This is the core of the lower radial magnet in a levitated vacuum pump. It must pull a 5.8 kg rotor separately toward 0°, 90°, 180° and 270°, each time with at least the rotor's weight, 57 N.

The shaft's laminated target is 39.2 mm across, turns at 33,000 rpm and needs a 0.4 mm radial gap. The core slides into a 90 mm bore and is held between two rings 12 mm apart, which bear on it outside 82 mm diameter. An M3 set screw at 45° reaches 1.3 mm into the bore to fix its angle.

Every coil has 100 turns of 0.56 mm wire. The two coils for one direction are in series and carry 0.8 A, with peaks of 4.2 A. Wire looms up to 5.5 mm thick pass through at 90°, 180° and 270°, on a 71 mm circle. Everything is then potted, in rough vacuum. Plan for 400 a year.

Each direction gets two poles of opposite polarity, 22.5° to either side of it, so there are eight poles and the looms pass between them. At 4.2 A a pair drives 840 ampere-turns across two 0.4 mm gaps: 4π × 10⁻⁷ × 840 / 0.0008 = 1.32 T. Two pole faces of 8 × 12 mm then pull about 120 N along the axis, twice the rotor's weight.

The currents change quickly to hold the shaft, so the core is a bonded stack of laser-cut 0.2 mm electrical steel; solid iron would lag through eddy currents. The model shows the finished core; the sheets are cut with `stock = 0.2`, which leaves 0.2 mm to grind all round the outside and in the bore. The outside is ground to 89.96 mm once the stack is bonded, as laser cutting alone can't hold its 0.02 mm radial play in the 90 mm bore. The 40 mm bore is ground once the core is potted in place, which brings it true to the other bores.

The ring behind the poles is 6.5 mm thick and carries 1.32 × 8 / 6.5 = 1.6 T, still short of saturation. Its 77 mm inside clears the looms. The key notch, 3.5 mm wide, sits at 45° between two like poles, where little flux crosses.

The model, in CadQuery:

```python
"""Lower core."""

import cadquery as cq

CORE_R = 45
YOKE_R = 38.5
POLE_R = 20
CORE_PLAY = 0.02
KEY_ANGLE = 45
KEY_W = 3.5
KEY_DEPTH = 1.3
LOWER_H = 12
COILS = (25, 8, 22.5)
MAGNET_POLE = (8, 4.5)


def core_disc(stock, height):
    key = (
        cq.Workplane("XY")
        .polarArray(CORE_R, KEY_ANGLE, 360, 1)
        .rect(2 * KEY_DEPTH, KEY_W)
        .extrude(height)
    )
    return cq.Workplane("XY").circle(CORE_R - CORE_PLAY + stock).extrude(height).cut(key)


stock = 0
height = LOWER_H
pole = MAGNET_POLE

poles = (
    cq.Workplane("XY")
    .polarArray((POLE_R + YOKE_R) / 2, COILS[2], 360, COILS[1])
    .rect(YOKE_R - POLE_R + 2, pole[0])
    .extrude(height)
)

result = (
    core_disc(stock, height)
    .cut(cq.Workplane("XY").circle(YOKE_R).extrude(height))
    .union(poles)
    .cut(cq.Workplane("XY").circle(POLE_R - stock).extrude(height))
)
```
